- Closes the back of a small table's drawer case and ties the two rear legs together.
- Datum: the rear legs' axes, and their top ends, which meet the underside of the table top.
- The legs' posts are 46 mm square with 328 mm between them.
- Each post already has two mortises for a side apron, entering from the front and ending at the axis, 50 mm high and centred 47 and 127 mm down.
- The drawers end 25 mm in front of the axes. The lower one's floor is 157 mm down, and both must be hidden from behind.
- A strip 17 mm high that takes the top's screws is glued along the inner face's upper edge.
- Load: 150 N sideways at one foot, 707 mm down.
- Heated rooms; the legs beside it are dark red-brown.
- 60 a year.

A mahogany board 18 mm thick and 169 mm high covers the drawers with 12 mm to spare below.

The foot's push is the real load. It acts 620 mm below the middle of the joint, so it brings 150 x 0.62 = 93 N m. Two tenons at each end, 80 mm apart, turn that into about 1,160 N each. Each has two flat glue faces of about 42 x 22 mm, so the glue sees 0.6 MPa.

The tenons are 50 mm high, 8 thick and 22 long, at the same heights as the side aprons'. They don't collide: this board sits 12 mm behind the axes, which leaves 8 mm of wood between the mortises. Its outer face then lies 2 mm inside the posts' rear faces.

The tenons are routed on the board's end and have round edges, so they fit routed mortises without squaring.

CAD program (FreeCAD, mm):

```python
"""Back apron, its length along y.

The origin lies at the middle of its upper edge: level with the legs' top ends, midway between the legs and 12 mm behind their axes.
"""

import FreeCAD as App
import Part
from FreeCAD import Vector

HEIGHT, TOP_T = 725, 18
CASE_W = 420
POST = 46
TOP_RAIL_T, RAIL_T, OPENING_H = 17, 20, 60
UNDER = HEIGHT - TOP_T
OPENING_W = CASE_W - 2 * POST
SILLS = [UNDER - TOP_RAIL_T - OPENING_H - k * (OPENING_H + RAIL_T) for k in (0, 1)]  # what each drawer stands on
APRON_T = 18
RUNNERS_T = (RAIL_T, 12)
APRON_H = UNDER - SILLS[1] + RUNNERS_T[1]
FIT = 0.2
TENON_T = 8
TENON_L = 22
APRON_TENON, APRON_TENONS = 50, [z + OPENING_H / 2 - UNDER for z in SILLS]


length = OPENING_W

# tenons with round edges, running through the apron and out at both ends
r = (TENON_T - FIT) / 2
s = (APRON_TENON - FIT) / 2 - r
y = -length / 2 - TENON_L
tenons = []
for z in APRON_TENONS:
    a, b = Vector(-r, y, z + s), Vector(r, y, z + s)
    c, d = Vector(r, y, z - s), Vector(-r, y, z - s)
    outline = Part.Wire([
        Part.Arc(a, Vector(0, y, z + s + r), b).toShape(),
        Part.LineSegment(b, c).toShape(),
        Part.Arc(c, Vector(0, y, z - s - r), d).toShape(),
        Part.LineSegment(d, a).toShape(),
    ])
    tenons.append(Part.Face(outline).extrude(Vector(0, length + 2 * TENON_L, 0)))

apron = Part.makeBox(APRON_T, length, APRON_H, Vector(-APRON_T / 2, -length / 2, -APRON_H))
result = apron.multiFuse(tenons).removeSplitter()
Part.show(result)
```
